- Lies under a loose holder of abrasive discs, on a flat aluminium plate, so that the holder can slide sideways.
- The holder is a painted nylon cup, 115 mm across, that stands on a 3 mm wide rim. A robot's pad comes down into it up to 2.5 mm off centre and must be able to push it into line.
- Four upright rods, 10 mm thick, stand on a 131 mm circle round the same centre and stop the holder after 3 mm toward a rod.
- The pad presses down with up to 40 N.
- Fine grinding dust; wiped clean by hand, so it should lift out.
- 200 a year.

The holder has to give way before the pad jams, so friction decides the material. Acetal slides well on painted nylon without grease, which would only bind the dust.

The rods' inner sides lie 131/2 − 5 = 60.5 mm from the centre. A disc of 120 mm fits between them with 0.5 mm to spare, so the rods locate it and it needs no screws; it lifts out for cleaning. Pushed 3 mm toward a rod, the holder overhangs the centred seat by 0.5 mm. Between two rods it can go 4.4 mm and overhangs by 1.9 mm, still less than its 3 mm rim.

The pressure is small: 40 N on a rim of about 1060 mm² is 0.04 MPa. The seat is 6 mm thick, laser-cut from sheet, with no holes to catch the rim and no finishing.

The model, in OpenSCAD:

```openscad
// Round seat.

$fn = 192;

STACK = 115;
STACK_SEAT = 6;
HOLDER_FLOAT = 3;

module round_holder_outline(less = 0) {
    circle(r = STACK / 2 - less);
}

linear_extrude(STACK_SEAT)
    round_holder_outline(0.5 - HOLDER_FLOAT);
```
